On the turret of a wash-down robot, the cable harness comes up through a 64 mm hole and must be clamped and branched inside a sealed box, 300 a year. Take the hole's axis and the box's underside as datum. The turret has M6 threads 67 mm to each side, 57 mm in front and 34 mm behind; a motor cover starts 45.5 mm behind. A wall of the turret, 20 to 48 mm in front of the axis, bridges the box 178 mm up; seen from the front, its nearer leg stands 85 mm to the right, with a 60 mm radius in the corner. The bought clamp is 86 wide, 66 deep and 30 high, with two M6 × 60 screws 66 mm apart and a 52 mm grip; its back must lie 27 mm behind the axis. It takes the twist of a harness turned 165° each way. To each side leave two cables through M32 × 1.5 glands, 38 mm across flats, and one air line through an M12 fitting, which draws on the purge air in the box and has no tube inside. The main hose leaves through a removable front lid, and the harness goes in with its plugs on. Jets hit the box from all sides.

A closed box with thick places for threads is a casting: A356, sand-cast, then faced on its foot, its front and both gland sides. The front has a window of 94 × 135 mm, so the clamp and the made-up harness go in from there. Six M6 threads round the window hold the lid on its gasket.

The back wall is 8 mm thick and ends 43 mm behind the axis, 2.5 mm clear of the motor cover. Behind the clamp it thickens to 16 mm, which brings the seat to 27 mm and keeps the two M6 threads blind, so no water follows them.

The side walls are about 13 mm thick for the gland threads. The glands sit 44 mm apart, just enough for hexagons of 38 mm. The 10 mm foot reaches out past the walls to the four turret screws, where a key can get at them. The box is 162 mm high, which leaves 16 mm under the turret's wall and 5 mm at its rounded corner.

The model, in CadQuery:

```python
"""Junction."""

import cadquery as cq

STOCK = 3
DRAFT = 1.5
PITCH = {6: 1}
CLEARANCE = {6: 6.6}

JUNCTION_BORE, JUNCTION_FOOT = 64, 10
JUNCTION_SCREWS = [(x, y) for x in (-67, 67) for y in (-57, 34)]  # before and behind the turret's wall that bridges the box
JUNCTION_HALF, JUNCTION_FACE, JUNCTION_BACK, JUNCTION_TOP, JUNCTION_FLAT, JUNCTION_WALL = 63, -42, 43, 162, 59, 8
JUNCTION_LID_BOLTS = [(x, z) for x in (-54.5, 54.5) for z in (24, 88, 150)]
JUNCTION_GLANDS = [(4, 92), (4, 136)]
JUNCTION_PURGE = [(4, 48)]
HARNESS_PAD = 27
HARNESS_Z = 39
HARNESS_SPAN = 33
HARNESS_BOLTS = [(x, HARNESS_Z) for x in (-HARNESS_SPAN, HARNESS_SPAN)]


def oblong(width, height, radius):
    return cq.Sketch().rect(width, height).vertices().fillet(radius)


def tapped(d, depth):
    """A blind tapped hole along +y that ends in the drill's point."""
    drill = d - PITCH[d]
    drilled = depth + 2 * PITCH[d]
    return (
        cq.Workplane("XY")
        .polyline([
            (0, 0),
            (d / 2, 0),
            (d / 2, depth),
            (drill / 2, depth),
            (drill / 2, drilled),
            (0, drilled + 0.3 * drill),
        ])
        .close()
        .revolve(360, (0, 0), (0, 1))
    )


# the box and its foot
junction = (
    cq.Workplane("ZX", origin=(0, JUNCTION_FACE - STOCK, (2 + JUNCTION_TOP) / 2))
    .placeSketch(oblong(JUNCTION_TOP - 2, 2 * JUNCTION_HALF, 8))
    .extrude(JUNCTION_BACK - JUNCTION_FACE + STOCK, taper=DRAFT)
    .faces(">Y").edges().fillet(3)
)
foot = (
    cq.Workplane("XY", origin=(0, (-66 + 43) / 2, 0))
    .placeSketch(oblong(148, 109, 8))
    .extrude(JUNCTION_FOOT)
)
junction = junction.union(foot)

# the cavity, with the harness pad left standing at its back, and the bore below
window = (
    cq.Workplane("ZX", origin=(0, JUNCTION_FACE - STOCK, (19 + 154) / 2))
    .placeSketch(oblong(154 - 19, 94, 8))
    .extrude(JUNCTION_BACK - JUNCTION_WALL - JUNCTION_FACE + STOCK, taper=1)
    .faces(">Y").edges().fillet(3)
)
pad = (
    cq.Workplane("XZ", origin=(0, JUNCTION_BACK, (15 + HARNESS_Z + 18) / 2))
    .rect(100, HARNESS_Z + 18 - 15)
    .extrude(JUNCTION_BACK - HARNESS_PAD, taper=DRAFT)
)
bore = cq.Workplane("XY", origin=(0, -4, -10)).circle((JUNCTION_BORE - 2) / 2).extrude(10 + 19 + 2)
junction = junction.cut(window.cut(pad).union(bore))

# the milled front
front = cq.Workplane("XY").box(150, STOCK + 1, JUNCTION_TOP - 1, centered=(True, False, False))
junction = junction.cut(front.translate((0, JUNCTION_FACE - STOCK - 1, JUNCTION_FOOT + 1)))

# the milled sides, with their glands and purge holes
for side in (1, -1):
    flat = (
        cq.Workplane("YZ", origin=(side * JUNCTION_FLAT, 4, (30 + JUNCTION_TOP + 10) / 2))
        .placeSketch(oblong(50, JUNCTION_TOP + 10 - 30, 10))
        .extrude(side * (STOCK + 1))
    )
    junction = junction.cut(flat)
    for points, d in ((JUNCTION_GLANDS, 32), (JUNCTION_PURGE, 12)):
        holes = (
            cq.Workplane("YZ", origin=(side * JUNCTION_FLAT, 0, 0))
            .pushPoints(points)
            .circle(d / 2)
            .extrude(-side * 14)
        )
        junction = junction.cut(holes)

# the screws through the foot
screws = (
    cq.Workplane("XY")
    .pushPoints(JUNCTION_SCREWS)
    .circle(CLEARANCE[6] / 2)
    .extrude(JUNCTION_FOOT + 1)
)
junction = junction.cut(screws)

# the tapped holes for the lid and the harness
for points, y, depth in ((JUNCTION_LID_BOLTS, JUNCTION_FACE, 14), (HARNESS_BOLTS, HARNESS_PAD, 10)):
    hole = tapped(6, depth)
    for x, z in points:
        junction = junction.cut(hole.translate((x, y, z)))

result = junction
```
